Four stud nuts clamp a water block to a processor. This part takes their push to the block's housing.

Datum: block centre, x across, y along.
- Studs: M4 at (±40.25, ±34.25). Nut flanges 10.6 mm across, 500 N each.
- It rests on a flat brim, 75 x 109 mm. The housing, 60.4 x 95.4 mm with R8 corners, rises through it.
- Sixteen M3 screws from below hold it at (±33.5, ±7.5/±22.5/±46.5) and (±11.5, ±51).
- It carries a cover by M3 countersunk screws from below at (±41.5, ±14.5).
- Nut keepers clip in at each stud: two legs 4.8 mm wide along x, 1.95 thick over their barbs, outer faces 7.4 mm either side in y; and a 2.4 mm peg, 5.2 inboard and 5.3 endward.
- Latch hooks pass from 6.9 mm outboard, 3.4 to 7.2 endward.
- Room: the cover's recess, 88 x 120.6 mm, widens to 94.6 mm up to 25.3 mm either side of the centre in y. From there to 44.3 mm, notches in the cover leave the sides open, to 98 mm across. Indoor air. Yearly need: 1,000.

Each stud stands 2.75 mm outside the brim, so the metal round it bends: 500 × 2.75 = 1,375 N·mm. I choose 3 mm 304 stainless plate. Counting only 17.7 mm of width, of which the holes leave 7.9 mm, gives 116 MPa against a yield of about 205. At 2 mm it would be 261 MPa.

The outline is a closed ring round the housing, with 0.3 mm of play. Four ears reach out past the studs, and each is cut back where the hook passes. The slots for the keepers' legs are 5.2 x 2.4 mm and lie just outside the brim, so that the barbs have room below.

One thickness lets the blank be laser cut. The screw holes are drilled afterwards: sixteen for threads, and four countersunk from below for the cover's screws. The weak spot is the ear; if the frame bears further in than the brim's edge, the stress rises. It needs a load test.

The part in CadQuery (millimetres):

```python
"""Frame."""

import cadquery as cq

WIDTH = 98
NOTCH_Y0 = 25.3
PLAY = 0.3
BODY_W = 60.4
BODY_L = 95.4
BODY_R = 8
M3 = 3
M3_CLEAR = 3.4
HEAD_D = 6.72
SUNK = 0.1
SIDE_SCREW_X, SIDE_SCREW_YS = 33.5, (7.5, 22.5, 46.5)  # two of them flank each stud
END_SCREW, COVER_SCREW_X, COVER_SCREW_Y = (11.5, 51), 41.5, 14.5
QUARTERS = [(1, 1), (-1, 1), (-1, -1), (1, -1)]
PLATE_SCREWS = [(i * x, j * y) for i, j in QUARTERS for x, y in (*[(SIDE_SCREW_X, y) for y in SIDE_SCREW_YS], END_SCREW)]
COVER_SCREWS = [(i * COVER_SCREW_X, j * COVER_SCREW_Y) for i, j in QUARTERS]
STUD_X, STUD_Y, STUD_HOLE = 80.5 / 2, 68.5 / 2, 5
FRAME_W = 87.4
FRAME_L, FRAME_T, FRAME_R, RAIL_W = 120, 3, 3.5, 94
EAR = [(WIDTH / 2, NOTCH_Y0 + PLAY, 0.8), (WIDTH / 2, 28, 1), (47.5, 29.2, 1.5), (47.5, 32, 1.5),
       (WIDTH / 2, 33, 1.5), (WIDTH / 2, 35.6, 1.5), (45.3, 38.3, 2), (45.3, 42, 2), (FRAME_W / 2, 43.3, 1)]
CATCH_L, CATCH_W, CATCH_Y = 5.2, 2.4, 6.3  # slots for the retainer's legs
PEG_X, PEG_Y, PEG_HOLE = -5.2, 5.3, 2.6  # from the stud, for the retainer's peg
STUDS = [(STUD_X, STUD_Y), (-STUD_X, -STUD_Y), (-STUD_X, STUD_Y), (STUD_X, -STUD_Y)]  # in the order of tightening


def rounded(corners, thickness):
    """A plate from the corners of its outline: x, y, radius."""
    plate = cq.Workplane("XY").polyline([(x, y) for x, y, _ in corners]).close().extrude(thickness)
    for x, y, r in corners:
        if r:
            plate = plate.edges(cq.selectors.NearestToPointSelector((x, y, thickness / 2))).fillet(r)
    return plate


def plan(quarter, thickness):
    """A plate that is symmetric about x and y, from the corners of one quarter."""
    half = quarter + [(-x, y, r) for x, y, r in reversed(quarter)]
    return rounded(half + [(-x, -y, r) for x, y, r in half], thickness)


def frame_blank():
    """The frame as cut, without its screw holes."""
    blank = plan([(RAIL_W / 2, NOTCH_Y0 + PLAY, 0.5), *EAR, (FRAME_W / 2, FRAME_L / 2, FRAME_R)], FRAME_T)
    opening = (
        cq.Workplane("XY")
        .rect(BODY_W + 2 * PLAY, BODY_L + 2 * PLAY)
        .extrude(FRAME_T)
        .edges("|Z")
        .fillet(BODY_R + PLAY)
    )
    catches = (
        cq.Workplane("XY")
        .pushPoints([(x, y + dy) for x, y in STUDS for dy in (-CATCH_Y, CATCH_Y)])
        .rect(CATCH_L, CATCH_W)
        .extrude(FRAME_T)
        .edges("|Z")
        .fillet(0.3)
    )
    studs = cq.Workplane("XY").pushPoints(STUDS).circle(STUD_HOLE / 2).extrude(FRAME_T)
    pegs = (
        cq.Workplane("XY")
        .rarray(2 * (STUD_X + PEG_X), 2 * (STUD_Y + PEG_Y), 2, 2)
        .circle(PEG_HOLE / 2)
        .extrude(FRAME_T)
    )
    return blank.cut(opening).cut(catches).cut(studs).cut(pegs)


result = (
    frame_blank()
    .faces(">Z")
    .workplane()
    .pushPoints(PLATE_SCREWS)
    .hole(M3)
    .faces("<Z")
    .workplane()
    .pushPoints(COVER_SCREWS)
    .cskHole(M3_CLEAR, HEAD_D + 2 * SUNK, 90)
)
```
